- Job: carries the striker that stops a sliding table at both ends of its travel.
- Datum: the table's underside at the centre of four screws; X along the travel, Y back, Z up, mm.
- Four M4 countersunk screws come down through the table at (±30, ±30).
- Two fixed buffers, 16 diameter, reach up to Z −14. Their axes lie at Y 54.5 (left end) and Y 66 (right end).
- The striker's left face lies at X 29.5. The buffers' facing sides are 205 apart, and at least 195 of travel must remain.
- The striker passes a rail (back edge Y 45.5, top Z −12), a cover's wall (Y 72.5) and screw heads (top Z −25.8).
- Blow: 500 N along X, from either side in turn, 1,000 strokes a day.
- Dry indoor use. 400 needed yearly.

One piece of 5 mm S235, laser cut with a finger bent down, puts no joint between finger and plate. It is zinc plated.

The finger fills the lane between rail and cover less 1.5 mm a side, so it is 24 mm wide. It reaches down to Z −24, overlaps the buffers by 10 mm and clears the screw heads by 1.8 mm. Being 5 mm thick, it leaves 200 mm of travel.

The blow acts at about Z −19, 16.5 mm below the plate's middle. The 24 x 5 mm section sees 500 × 16.5 / 100 mm³ = 83 MPa. The relief corner beside the finger concentrates this, so it has a 4 mm radius; with blows from both sides it is the place to test for fatigue.

The plate is 74 mm square with a 54 mm window that saves weight. M4 threads in 5 mm of steel need no nuts.

The part in FreeCAD (millimetres):

```python
"""Stop plate."""

import math

import FreeCAD as App
import Part
from FreeCAD import Vector

RAIL_Y = 3
RAIL_W = 20
STROKE = 200
HOME = 15  # the right end of travel, counted from the table's place at TABLE_X
FAR_END = HOME - STROKE
BUFFER_D = 16
BUFFER_X = -166
PLATE_T, PASSING_GAP = 5, 1.5  # the finger's sheet, and the room on each side of the finger
HOOD_Y = 40
TABLE_X, TABLE_Y = 67.5, -2.5
GRID_PITCH, GRID_X = 60, -100
PLATE_SIDE, PLATE_CORNER, PLATE_BEND_R = 74, 4, 5
PLATE_WINDOW, PLATE_WINDOW_R = 54, 14
PLATE_X, PLATE_Y = TABLE_X + GRID_X + GRID_PITCH / 2, TABLE_Y - GRID_PITCH / 2
PLATE_HOLES = [(i * GRID_PITCH / 2, j * GRID_PITCH / 2) for i in (-1, 1) for j in (-1, 1)]
FINGER_X = BUFFER_X + BUFFER_D / 2 - FAR_END - PLATE_X
FINGER_Y = RAIL_Y + RAIL_W / 2 + PASSING_GAP - PLATE_Y
FINGER_W = HOOD_Y - PASSING_GAP - PLATE_Y - FINGER_Y
FINGER_H, FINGER_RELIEF = 24, 12
EAR_ROOT_X, EAR_TIP_X = -28, 0


def rounded_face(points, radii):
    """A flat polygon with a radius at each corner; 0 leaves the corner sharp."""
    corners = []
    for i, (p, r) in enumerate(zip(points, radii)):
        if r == 0:
            corners.append((p,))
            continue
        u = (points[i - 1] - p).normalize()
        v = (points[(i + 1) % len(points)] - p).normalize()
        half_angle = u.getAngle(v) / 2
        setback = r / math.tan(half_angle)
        middle = p + (u + v).normalize() * (r / math.sin(half_angle) - r)
        corners.append((p + u * setback, middle, p + v * setback))
    edges = []
    for i, corner in enumerate(corners):
        edges.append(Part.LineSegment(corners[i - 1][-1], corner[0]).toShape())
        if len(corner) == 3:
            edges.append(Part.Arc(*corner).toShape())
    return Part.Face(Part.Wire(edges))


def bent_section(points, thickness, inner, outer, bend_r):
    """A sheet's section, with the bend radius at its inner and outer corners."""
    radii = [bend_r if i in inner else bend_r + thickness if i in outer else 0 for i in range(len(points))]
    return rounded_face([Vector(x, 0, z) for x, z in points], radii)


def stop_plate_plan(end):
    """The plate's outline, with its finger reaching to x = end."""
    half, relief, back = PLATE_SIDE / 2, FINGER_X - FINGER_RELIEF, FINGER_Y + FINGER_W
    points = [(-half, -half), (half, -half), (half, half), (relief, half), (relief, FINGER_Y), (end, FINGER_Y), (end, back),
              (EAR_TIP_X, back), (EAR_ROOT_X, half), (-half, half)]
    radii = [PLATE_CORNER if y < half + 1 or x < relief + 1 else 0 for x, y in points]
    return rounded_face([Vector(x, y, 0) for x, y in points], radii)


root, outside = FINGER_X - PLATE_BEND_R - 1, FINGER_X + PLATE_T
finger = bent_section([(root, 0), (root, -PLATE_T), (FINGER_X, -PLATE_T), (FINGER_X, -FINGER_H), (outside, -FINGER_H), (outside, 0)],
                      PLATE_T, inner=(2,), outer=(5,), bend_r=PLATE_BEND_R)
plan = stop_plate_plan(root)

w = PLATE_WINDOW / 2
window = rounded_face([Vector(-w, -w, 0), Vector(w, -w, 0), Vector(w, w, 0), Vector(-w, w, 0)], [PLATE_WINDOW_R] * 4)
cutters = [window.extrude(Vector(0, 0, -PLATE_T))]
for x, y in PLATE_HOLES:
    cutters.append(Part.makeCylinder(4 / 2, PLATE_T, Vector(x, y, -PLATE_T)))

plate = plan.extrude(Vector(0, 0, -PLATE_T)).cut(cutters)
finger = finger.translated(Vector(0, FINGER_Y, 0)).extrude(Vector(0, FINGER_W, 0))
plate = plate.fuse(finger).removeSplitter()

result = plate
Part.show(result)
```
